At each end of a robot's upper arm, a tube must be joined to a motorised joint. Design the piece between them; 60 a year. Datum: the joint's end face, Z toward the tube.

- Joint: socket Ø60.04, 8 deep. Six M3 screws come in radially at Z -4, at 30°, 90° and so on. In its floor are two Ø4.03 dowel holes, 4.5 deep, at 25 radius, 75° and 285°.
- Tube: Ø60 outside, wall 4, starting at Z 2. It has four radial M3 threads, 5 from its end, at 45°, 135° and so on.
- An 8 mm cable bundle runs through the middle.
- At one end, a circuit board stands on three M3 spacers at 20 radius, 0°, 120° and 240°.

The joint can load it with 52 Nm, as bending or as twist. It is wiped with disinfectant.

52 Nm must cross two joints, so each gets its own load path.

Toward the motorised joint, a Ø60 spigot 8 mm long fills the socket. Two pressed Ø4 dowels take the twist: 52 / (2 x 0.025) = 1,040 N each, or 83 MPa. Six radial M3 take bending, at most 52 / (3 x 0.03) = 580 N each, about 130 MPa in their cores.

Toward the tube, a socket 20 mm deep supports it against bending, so the four screws there mainly carry twist: 52 / (4 x 0.03) = 433 N each. The collar round it is Ø68. Its 4 mm wall lets the countersunk heads lie below the surface, where a cloth won't catch. It then tapers toward the tube. At its foot, a Ø76 rim 3 mm thick seats on the joint's end face.

The twist is what keeps that wall thin. In a Ø76 collar, the screws cross 6 mm in Ø3.4 holes before they reach the tube, so they bend: 433 N x 3 mm / 1.34 mm³ = 970 MPa in their cores, and stainless A2-70 yields at 450. The 4 mm wall takes M3 x 8 screws and leaves 2.1 mm to cross: about 340 MPa, or 380 with the shear.

The spigot forms a 10 mm floor under the socket, with a Ø20 hole for the cables. The floor takes the dowels, 6 mm deep, and three M3 threads for the board. Both ends get those threads, so one part serves both.

All of it is turned from 6061 bar, then drilled and anodised.

CAD program (FreeCAD, mm):

```python
"""Tube adapter."""

import math
import FreeCAD as App
import Part
from FreeCAD import Vector

SPIGOT_D, SPIGOT_LENGTH, SPIGOT_PLAY = 60, 8, 0.04  # every link meets the next on this spigot
SPIGOT_SCREWS = range(30, 360, 60)
LINK_DOWELS = (75, 285)
LINK_DOWEL_R = 25
LINK_DOWEL_DEPTH = 6
ADAPTER_THREADS = 8.5
TUBE_D = 60
TUBE_SEAT = 2
COLLAR_D = 68  # a thicker wall would let the tube's screws bend
RIM_D, RIM_TOP = 76, 3  # seats on the joint's end face
TUBE_SCREW_Z = 7
TOOL_BOARD_PCD = 40
PITCH = {2: 0.4, 2.5: 0.45, 3: 0.5, 4: 0.7, 5: 0.8, 6: 1, 8: 1.25}
CLEAR = {2: 2.4, 2.5: 2.9, 3: 3.4, 4: 4.5, 5: 5.5, 6: 6.6, 8: 9}
CORE = {2: 1.6, 2.5: 2.05, 3: 2.5, 4: 3.3, 5: 4.2, 6: 5, 8: 6.8}
Z = Vector(0, 0, 1)
OVERRUN = 1  # cutters start this far outside the part
SINK_OVERRUN = 0.2  # keeps the countersinks clear of the rim


def polar(r, angle, z=0):
    return Vector(r * math.cos(math.radians(angle)), r * math.sin(math.radians(angle)), z)


def circle_of(pcd, count, z, start=0):
    return [polar(pcd / 2, start + 360 * k / count, z) for k in range(count)]


def broken(points):
    """The corners of an outline; a third number chamfers that corner."""
    out = []
    for k, p in enumerate(points):
        if len(p) == 2:
            out.append(p)
            continue
        for q in (points[k - 1], points[(k + 1) % len(points)]):
            share = p[2] / math.dist(p[:2], q[:2])
            out.append((p[0] + (q[0] - p[0]) * share, p[1] + (q[1] - p[1]) * share))
    return out


def turned(points):
    """Revolves an outline of (radius, z) about z."""
    corners = [Vector(r, 0, z) for r, z in broken(points)]
    face = Part.Face(Part.makePolygon(corners + corners[:1]))
    return Part.makeSolid(face.revolve(Vector(0, 0, 0), Z, 360))


def cutter(points, spot, way):
    """A turned cutter that enters at spot and points along way."""
    tool = turned(points)
    tool.Placement = App.Placement(spot, App.Rotation(Z, way))
    return tool


def blind_thread(spot, way, d, depth):
    """Thread to depth, the tap drill two and a half pitches further, and its point."""
    drilled = depth + 2.5 * PITCH[d]
    return cutter([(0, -OVERRUN), (d / 2, -OVERRUN), (d / 2, depth), (CORE[d] / 2, depth),
                   (CORE[d] / 2, drilled), (0, drilled + 0.3 * CORE[d])], spot, way)


def sunk_hole(spot, way, d, depth, sink):
    """Clearance hole for an ISO 10642 screw, with a countersink of that diameter."""
    r = CLEAR[d] / 2
    return cutter([(0, -SINK_OVERRUN), (sink / 2 + SINK_OVERRUN, -SINK_OVERRUN), (r, sink / 2 - r),
                   (r, depth), (0, depth)], spot, way)


SPIGOT_R = SPIGOT_D / 2
SPIGOT_SINK = 7.2
DOWELS = [polar(LINK_DOWEL_R, a, -SPIGOT_LENGTH) for a in LINK_DOWELS]


def dowel_hole(spot, way, d, depth):
    """Reamed to depth; the drill goes 1.5 further."""
    return cutter([(0, -OVERRUN), (d / 2, -OVERRUN), (d / 2, depth), (1.9, depth),
                   (1.9, depth + 1.5), (0, depth + 1.5 + 1.14)], spot, way)


ADAPTER_PROFILE = [(10, -SPIGOT_LENGTH, 1), (SPIGOT_R, -SPIGOT_LENGTH, 0.6), (SPIGOT_R, 0), (RIM_D / 2, 0, 0.4), (RIM_D / 2, RIM_TOP, 0.4),
                   (COLLAR_D / 2, RIM_TOP), (COLLAR_D / 2, 12), (TUBE_D / 2 + 1.5, 22),
                   ((TUBE_D + SPIGOT_PLAY) / 2, 22, 0.4), ((TUBE_D + SPIGOT_PLAY) / 2, TUBE_SEAT), (10, TUBE_SEAT, 0.5)]
TUBE_SCREWS, TOOL_SPACERS = range(45, 360, 90), circle_of(TOOL_BOARD_PCD, 3, TUBE_SEAT + OVERRUN)

part = turned(ADAPTER_PROFILE)
cutters = [blind_thread(polar(SPIGOT_R, a, -SPIGOT_LENGTH / 2), polar(-1, a), 3, ADAPTER_THREADS)
           for a in SPIGOT_SCREWS]
cutters += [dowel_hole(spot, Z, 4, LINK_DOWEL_DEPTH) for spot in DOWELS]
cutters += [sunk_hole(polar(COLLAR_D / 2, a, TUBE_SCREW_Z), polar(-1, a), 3, 9, SPIGOT_SINK)
            for a in TUBE_SCREWS]
cutters += [Part.makeCylinder(3 / 2, TUBE_SEAT + SPIGOT_LENGTH + 2 * OVERRUN, spot, Vector(0, 0, -1))
            for spot in TOOL_SPACERS]

result = part.cut(cutters)
Part.show(result)
```
